- Job: carries a worm wheel and two pedal cranks in a leg trainer.
- Datum: middle of the shaft, z along it.
- Bearings: two 6002 (15 bore, 9 wide), from z = ±17 to ±26, pressed on.
- Wheel: hub 22 long, centred on z = 0, bore 17, with a 5 x 5 x 20 parallel key; it goes on from the +z end and needs holding both ways.
- Cranks: ISO 6695 square taper, 12.6 at the small end, 2 degrees a side. Their inner faces are at z = ±57, and the seats of their M8 x 20 screws, on 2 mm washers, at ±72. The screws must be able to draw the cranks further up.
- Load: 500 N on one pedal at z = ±147, on an 88 mm crank; 14 N m from the drive.
- Runs in grease between the bearings, indoors.
- 2,000 a year.

Bending is greatest at the middle of a bearing: 500 N x 0.126 m = 63 N m, which is 190 MPa in 15 mm. The crank adds 44 N m of torsion, so the equivalent stress is about 220 MPa. Mild steel yields at 235, so the shaft is 42CrMo4 bar, bought at 30 HRC and machined without further heat treatment.

It is turned from each end. A 20 mm collar, 6 wide, stands between the wheel and one bearing and locates both. The wheel slides on to a 17 mm seat against it, and a circlip in a 1.1 mm groove closes the other side. At 14 N m the key presses on the hub with about 55 MPa, and with about 170 if the pedal load's 44 N m turns the drive.

The bearing seats are ground to 15.01 for the press fit. Outside them the shaft is 14.9, so a bearing slides freely until it reaches its seat. The tapers are milled. The shaft ends at z = ±70.5, 1.5 short of the screw seats, which leaves the cranks room to be drawn up. Each end is tapped M8, 19 deep.

CAD program (FreeCAD, mm):

```python
"""Crankshaft."""

import math
import FreeCAD as App
import Part
from FreeCAD import Vector

SIDES = (1, -1)


def tan(degrees):
    return math.tan(math.radians(degrees))


WHEEL_HUB_L = 22
WHEEL_SEAT = 17
MAIN_BEARING = (15, 20.4, 32, 9)
BEARING_GRIP = 0.01  # on the diameter: the top of k5, rounded up
BEARING_Z = 17
SEAT_Z = BEARING_Z + MAIN_BEARING[3]
SHAFT_D, COLLAR_D, SHAFT_TAP, SHAFT_DRILL = 14.9, 20, 19, 23
SQUARE, TAPER, TAPER_L, TAPER_RUN_OUT = 12.6, 2, 21, 5  # the bicycle's square taper, ISO 6695
TAPER_DRAW = 1.5
KEY_B = 5
KEY_L = 20
KEY_DEEP = 3
CLIP_GROOVE = 16.2
CLIP_SLOT = 1.1
HUB_FLOOR = 72

ORIGIN, AXIS = Vector(0, 0, 0), Vector(0, 0, 1)


def lathe(*points):
    """Half a section (radius, z), revolved about Z."""
    corners = [Vector(r, 0, z) for r, z in points]
    return Part.Face(Part.makePolygon(corners + corners[:1])).revolve(ORIGIN, AXIS, 360)


SHAFT_END = HUB_FLOOR - TAPER_DRAW
CLIP_Z = WHEEL_HUB_L / 2


def across_taper(z):
    """The shaft's square across its flats."""
    return SQUARE + 2 * (SHAFT_END - z) * tan(TAPER)


def taper_flat(s):
    """The cutter for one flat of the square, with its run-out, on side s."""
    corner = Vector(across_taper(root) / 2, 0, s * root)
    top = Vector(across_taper(tip) / 2, 0, s * tip)
    reach = TAPER_RUN_OUT / tan((90 + TAPER) / 2)  # from the corner to where the run-out's arc starts
    start = corner + (top - corner).normalize() * reach
    stop = corner + Vector(reach, 0, 0)
    centre = stop + Vector(0, 0, s * TAPER_RUN_OUT)
    middle_of_arc = centre + (corner - centre).normalize() * TAPER_RUN_OUT
    outer = [stop, Vector(COLLAR_D, 0, s * root), Vector(COLLAR_D, 0, s * tip), top, start]
    edges = [Part.Arc(start, middle_of_arc, stop).toShape()]
    edges += [Part.LineSegment(a, b).toShape() for a, b in zip(outer, outer[1:])]
    face = Part.Face(Part.Wire(edges))
    return face.translated(Vector(0, -plain, 0)).extrude(Vector(0, 2 * plain, 0))


seat, plain = (MAIN_BEARING[0] + BEARING_GRIP) / 2, SHAFT_D / 2
tip, root = SHAFT_END + 1, SHAFT_END - TAPER_L
end = [(seat, BEARING_Z), (seat, SEAT_Z), (plain, SEAT_Z + 1), (plain, SHAFT_END - 0.8), (plain - 0.8, SHAFT_END), (0, SHAFT_END)]
middle = [(COLLAR_D / 2, -BEARING_Z), (COLLAR_D / 2, -CLIP_Z), (WHEEL_SEAT / 2 - 0.01, -CLIP_Z), (WHEEL_SEAT / 2 - 0.01, CLIP_Z), (CLIP_GROOVE / 2, CLIP_Z), (CLIP_GROOVE / 2, CLIP_Z + CLIP_SLOT),
          (WHEEL_SEAT / 2 - 0.01, CLIP_Z + CLIP_SLOT), (WHEEL_SEAT / 2 - 0.01, BEARING_Z - 0.4), (WHEEL_SEAT / 2 - 0.4, BEARING_Z)]
shaft = lathe(*[(r, -z) for r, z in end[::-1]], *middle, *end)
for s in SIDES:
    flat = taper_flat(s)
    for turn in range(0, 360, 90):
        shaft = shaft.cut(flat.rotated(ORIGIN, AXIS, turn))
    shaft = shaft.cut(lathe(*[(r, s * (SHAFT_END - z)) for r, z in ((0, 0), (4, 0), (4, SHAFT_TAP), (3.4, SHAFT_TAP), (3.4, SHAFT_DRILL), (0, SHAFT_DRILL + 2))]))

key_x, key_y, key_z = WHEEL_SEAT / 2 - KEY_DEEP, KEY_B / 2, (KEY_L - KEY_B) / 2
keyway = Part.Wire([
    Part.LineSegment(Vector(key_x, key_y, -key_z), Vector(key_x, key_y, key_z)).toShape(),
    Part.Arc(Vector(key_x, key_y, key_z), Vector(key_x, 0, KEY_L / 2), Vector(key_x, -key_y, key_z)).toShape(),
    Part.LineSegment(Vector(key_x, -key_y, key_z), Vector(key_x, -key_y, -key_z)).toShape(),
    Part.Arc(Vector(key_x, -key_y, -key_z), Vector(key_x, 0, -KEY_L / 2), Vector(key_x, key_y, -key_z)).toShape(),
])
shaft = shaft.cut(Part.Face(keyway).extrude(Vector(KEY_B, 0, 0)))

result = shaft.removeSplitter()
Part.show(result)
```
